We need the load-carrying bone of a mannequin's left thigh, ten a year. Datum: hip axis, and the plane of the knee's joint face. The knee axis is 351 mm below.

Hip: a bearing ring, 95 mm across, seats 14 mm inboard of that plane, with M4 screws on an 83 mm circle. Two of its eight places are kept for 4 mm stop and lock pins. Knee: a 50 x 1.5 mm friction washer, a 12 mm axle with M5 screw, and 5 mm stop and lock pins at 19 mm radius. The shin lies inboard.

Body slices come on from below as a stack, through windows 65 mm deep front to back. Their 8 mm comb has a tongue 2 mm high, from 80 to 296 mm down, for your outer face. An inner strip takes M3 screws at 138 and 238 mm. A seat block screws on behind the hip with two M4. A 3 mm cable runs down the back. Worst load: a push of 100 N fore or aft at the ankle, 741 mm below the hip axis, with hip and knee pinned.

Bearing seat, knee joint and comb groove all have to agree with one another, so I make the bone in one piece, milled from 6061-T6 plate and powder coated.

The hip drum is 100 mm across and 36 mm wide. The ring drops into a bore 2 mm deep that centres it. The knee drum is 64 mm, so the slice stack still passes over it with its 65 mm windows. A bar 20 mm square joins them, with 6.5 mm fillets.

The outer face has the closed groove for the comb's tongue. The back has a channel 12 mm wide and 7 mm deep, which keeps the cable inside the bone's outline. A row of 8 mm holes, 15 mm deep, lightens the bar from the inner face, and the strip covers them. Where hole, channel and groove meet, the section modulus is about 670 mm³. The highest such section lies 88 mm down, 653 mm above the ankle, so the push of 100 N bends it with 65 N m. That gives 97 MPa, under half of yield.

CAD program (build123d, mm):

```python
"""Left thigh. X runs down from the hip axis, Y to the back, and Z outward from the knee's joint face."""

import math
from collections import namedtuple
from build123d import *

SHEET, GAP, SLOT_SHARE = 5, 15, 1.06
STOUT_SHEET = 8  # the thigh's comb with its free blade: 18 MPa under a push of 50 N at a slice's edge
PITCH = SHEET + GAP
TONGUE, TONGUE_PLAY, GROOVE_EAR = 2, 0.3, 3.6  # an ear at each corner of the groove leaves the tongue a flat end to bear on
CORE, CORE_FLOOR, CORE_PITCH, CORE_AHEAD = 8, 5, 10, 3  # a row of holes under each gib lightens the bone, ahead of its cable way
EDGE = 0.4  # lead-in of every fitted hole
DOWEL_GRIP = 0.03  # a dowel's seat is cut with an undersize reamer
REAMER_ROOM = 0.7  # a blind hole is drilled this much deeper than it is reamed
SUNK = 0.2  # countersunk heads lie this far under the face
THIGH = 351
BONE = 20
BONE_FILLET = 6.5  # where a bar meets its drum
CHANNEL, CHANNEL_DEPTH, CHANNEL_CUTTER = 12, 7, 32  # cable way in the back of the long bones
THIGH_CHANNEL = (66, 304)
HIP_D = 100
HIP_WIDTH = 36
KNEE_D = 64
Hardware = namedtuple("Hardware", "name axle seat screw screw_length flange floor stack room head cap pin")
LARGE = Hardware("Large", 12, 5, 5, 30, 20, 9, 4.5, 26, 20, 28, 5)
Disc = namedtuple("Disc", "name outside thickness fitted newtons grams")
Pivot = namedtuple("Pivot", "name size washer bore pin_circle pin_length locks lock_hole spring")  # locks: angles of the lock pins from the stop pin
KNEE = Pivot("Large", LARGE, 50, 24, 19, 20, (180,), 6.5, Disc("Large", 25, 1.5, 1.75, 2160, 4.4))  # holds 14.5 N m: shin and foot ask 5
RECESS = 1
BUSH_WALL = 1
AXLE_HEAD = 2.5
PIN_PROUD = 4.5
CORD_GROOVE = 1.3
LOCK_COLLAR, LOCK_GLAND = (8, 3), 0.75  # an O-ring under a collar grips each lock pin with about 5 N, pushed home or drawn back
Ring = namedtuple("Ring", "bore outside width inner_circle outer_circle screw counterbore inner_shoulder outer_shoulder")
HIP_RING = Ring(35, 95, 15, 45, 83, 4, (8, 4.4), 58, 74)
RING_PILOT = 2
HIP_FACE = BONE - HIP_WIDTH + RING_PILOT  # where the ring seats in the thigh
HIP_WALL, HIP_PEG_ANGLE, HIP_CABLE_ANGLE = 4, 45, 22.5
HIP_SCREW_ANGLES = [a for a in range(0, 360, 45) if a % 180 != HIP_PEG_ANGLE]
PEG_SEAT = 6
HIP_LOCK_D = 4
SEAT_WIDTH = HIP_WIDTH - BONE
SEAT_SCREW_ANGLES = (78, 102)
CABLE_HOLE = 8
Limb = namedtuple("Limb", "name first face depth window rows oval relief edge tongue screws clips sensor sheet eased", defaults=(SHEET, ()))
THIGH_LIMB = Limb(
    "Thigh", 68, BONE, BONE, (-32.5, 32.5, 22),
    [(4, -3, 74), (4, -2, 72), (4, -5, 72), (4, -7, 71), (3, -8, 71), (3, -9, 70), (2, -8, 69), (1, -8, 67), (0, -7, 65), (-1, -7, 63), (-2, -6, 62), (-3, -5, 60), (-4, -3, 58)],
    1.1, {1: (-56, None), 13: (None, 52)},
    [(-49, 30), (-42, 48), (-19, 60), (25, 64), (118, 62), (192, 59), (267, 52), (315, 47)], (80, 296), (138, 238), (98, 258), None, STOUT_SHEET)
Drilling = namedtuple("Drilling", "kind at along d depth through", defaults=(False,))
THREAD_PITCH = {2.5: 0.45, 3: 0.5, 4: 0.7, 5: 0.8, 6: 1, 8: 1, 12: 1.75}  # M8 is the fine one
TAP_DRILL = {2.5: 2.05, 3: 2.5, 4: 3.3, 5: 4.2, 6: 5, 8: 7, 12: 10.2}
CLEARANCE = {2.5: 2.9, 3: 3.4, 4: 4.5, 5: 5.5, 6: 6.6}
UP, DOWN = (0, 0, 1), (0, 0, -1)
LOW = (Align.CENTER, Align.CENTER, Align.MIN)


def countersink(screw):
    """Diameter of the 90 degree countersink for an ISO 10642 head."""
    return 2.24 * screw + 2 * SUNK


def drilled_size(hole):
    """Diameter and full depth that the drill leaves, ahead of a tap or reamer."""
    if hole.kind == "tapped":
        return TAP_DRILL[hole.d], hole.depth + (0 if hole.through else 2 * THREAD_PITCH[hole.d])
    if hole.kind == "reamed":
        return round(hole.d - 0.2, 1), hole.depth + (0 if hole.through else REAMER_ROOM)
    return CLEARANCE[hole.d] if hole.kind == "sunk" else hole.d, hole.depth


def drill(holes):
    """Cuts the holes into the part that is being built."""
    for hole in holes:
        with Locations(Plane(hole.at, z_dir=hole.along)):
            d, depth = drilled_size(hole)
            Cylinder(d / 2, depth, align=LOW, mode=Mode.SUBTRACT)
            if hole.kind in ("tapped", "reamed"):
                Cylinder(hole.d / 2, hole.depth, align=LOW, mode=Mode.SUBTRACT)
            if hole.kind in ("reamed", "bored"):
                Cone(hole.d / 2 + EDGE, hole.d / 2, EDGE, align=LOW, mode=Mode.SUBTRACT)
            if hole.kind == "sunk":
                Cone(countersink(hole.d) / 2, d / 2, (countersink(hole.d) - d) / 2, align=LOW, mode=Mode.SUBTRACT)


def polar(radius, angle, z=0, x=0, side=1):
    return x + radius * math.cos(math.radians(angle)), side * radius * math.sin(math.radians(angle)), z


def box_2d(x0, x1, y0, y1, mode=Mode.ADD, corner=0):
    with Locations(((x0 + x1) / 2, (y0 + y1) / 2)):
        if corner:
            RectangleRounded(abs(x1 - x0), abs(y1 - y0), corner, mode=mode)
        else:
            Rectangle(abs(x1 - x0), abs(y1 - y0), mode=mode)


def disc(d, x=0, y=0):
    with BuildSketch() as sketch:
        with Locations((x, y)):
            Circle(d / 2)
    return sketch.sketch


def raise_2d(sketch, z0, z1, mode=Mode.ADD):
    extrude(Pos(0, 0, z0) * sketch, abs(z1 - z0), dir=UP if z1 > z0 else DOWN, mode=mode)


def inside_corners(sketch):
    """The vertices at which an outline turns inward."""
    face = sketch.face()
    ring = lambda v: [face.is_inside(Vector(v) + polar(0.2, a)) for a in range(5, 360, 15)]
    return [v for v in sketch.vertices() if sum(ring(v)) > 13]


def bone_outline(length, top, bottom, width):
    """A bar between two drums."""
    with BuildSketch() as sketch:
        box_2d(0, length, -width / 2, width / 2)
        Circle(top / 2)
        if bottom:
            with Locations((length, 0)):
                Circle(bottom / 2)
        fillet(inside_corners(sketch), BONE_FILLET)
    return sketch.sketch


def gland_holes(at, along, pin):
    """The seats of a lock pin's collar and, under it, of its O-ring."""
    return [Drilling("flat", at, along, LOCK_COLLAR[0] + 0.1, LOCK_COLLAR[1]), Drilling("flat", at, along, pin + 2 * LOCK_GLAND, LOCK_COLLAR[1] + CORD_GROOVE)]


def seat_holes(pivot, frame, thickness):
    """The seat half of a pivot. The frame lies on its face, with Z toward the bush half and X toward the stop pin."""
    size, into = pivot.size, tuple(-frame.z_dir)
    at = lambda radius, depth, angle=0: tuple(frame.from_local_coords(polar(radius, angle, -depth)))
    reach = size.screw_length - axle_top(size) + SUNK
    holes = [Drilling("milled", at(0, 0), into, pivot.washer + 0.4, RECESS),
             Drilling("bored", at(0, RECESS), into, size.axle, size.seat - RECESS),
             Drilling("tapped", at(0, size.seat), into, size.screw, round(reach - size.seat + 1.6 * THREAD_PITCH[size.screw], 1)),
             Drilling("reamed", at(pivot.pin_circle, RECESS), into, size.pin - DOWEL_GRIP, pivot.pin_length - PIN_PROUD - RECESS)]
    for angle in pivot.locks:
        holes += [Drilling("reamed", at(pivot.pin_circle, RECESS, angle), into, size.pin, thickness - RECESS, True),
                  *gland_holes(at(pivot.pin_circle, thickness, angle), tuple(frame.z_dir), size.pin)]
    return holes


def seat_frame(x, z, pin_angle, side=1):
    return Plane((x, 0, z), x_dir=polar(1, pin_angle, side=side), z_dir=DOWN)


def axle_top(size):
    return size.floor + BUSH_WALL + size.stack + AXLE_HEAD


def comb_groove(limb):
    start, end = limb.tongue[0] - TONGUE_PLAY + GROOVE_EAR / 2, limb.tongue[1] + TONGUE_PLAY - GROOVE_EAR / 2
    with BuildSketch() as sketch:
        box_2d(start, end, -limb.sheet * SLOT_SHARE / 2, limb.sheet * SLOT_SHARE / 2)
        with Locations((start, 0), (end, 0)):
            SlotCenterToCenter(limb.sheet, GROOVE_EAR, rotation=90)
    return sketch.sketch


def channel(limb, ends, side):
    with BuildSketch() as sketch:
        with Locations((sum(ends) / 2, side * (BONE / 2 - CHANNEL_DEPTH + CHANNEL_CUTTER / 2))):
            SlotCenterToCenter(ends[1] - ends[0], CHANNEL_CUTTER)
    return Pos(0, 0, limb.face - (BONE + CHANNEL) / 2) * sketch.sketch


def level(limb, n):
    return limb.first + (n - 1) * PITCH


def gib_holes(limb, side=0):
    """The threads for the gib, which is the inner strip, and the holes that it covers. The holes lie ahead of the bone's middle."""
    inner, row = limb.face - limb.depth, range(limb.first + CORE_PITCH, level(limb, len(limb.rows)), CORE_PITCH)
    return [Drilling("tapped", (x, 0, inner), UP, 3, 6.5) if x in limb.screws else Drilling("flat", (x, -side * CORE_AHEAD, inner), UP, CORE, limb.depth - CORE_FLOOR) for x in row]


def thigh_outline():
    return bone_outline(THIGH, HIP_D, KNEE_D, BONE)


def thigh_holes(side):
    ring, circle = HIP_RING, HIP_RING.outer_circle / 2
    return [Drilling("bored", (0, 0, BONE - HIP_WIDTH), UP, ring.outside, RING_PILOT),
            Drilling("milled", (0, 0, HIP_FACE), UP, ring.outer_shoulder - 2, BONE - HIP_WALL - HIP_FACE),
            *[Drilling("tapped", polar(circle, a, HIP_FACE, side=side), UP, ring.screw, 11) for a in HIP_SCREW_ANGLES],
            Drilling("reamed", polar(circle, HIP_PEG_ANGLE, HIP_FACE, side=side), UP, HIP_LOCK_D, PEG_SEAT + 0.5),
            Drilling("reamed", polar(circle, HIP_PEG_ANGLE + 180, HIP_FACE, side=side), UP, HIP_LOCK_D, BONE - HIP_FACE, True),
            *gland_holes(polar(circle, HIP_PEG_ANGLE + 180, BONE, side=side), DOWN, HIP_LOCK_D),
            *[Drilling("tapped", polar(HIP_D / 2, a, -SEAT_WIDTH / 2, side=side), polar(-1, a, side=side), 4, 9.5) for a in SEAT_SCREW_ANGLES],
            *seat_holes(KNEE, seat_frame(THIGH, 0, 180), BONE), *gib_holes(THIGH_LIMB, side),
            Drilling("drilled", polar(HIP_D / 2, HIP_CABLE_ANGLE, BONE / 2, side=side), polar(-1, HIP_CABLE_ANGLE, side=side), CABLE_HOLE, 16)]


side = 1

with BuildPart() as part:
    raise_2d(thigh_outline(), 0, BONE)
    raise_2d(disc(HIP_D), 0, BONE - HIP_WIDTH)
    raise_2d(comb_groove(THIGH_LIMB), BONE, BONE - TONGUE, Mode.SUBTRACT)
    raise_2d(channel(THIGH_LIMB, THIGH_CHANNEL, side), 0, CHANNEL, Mode.SUBTRACT)
    drill(thigh_holes(side))

result = part.part
```
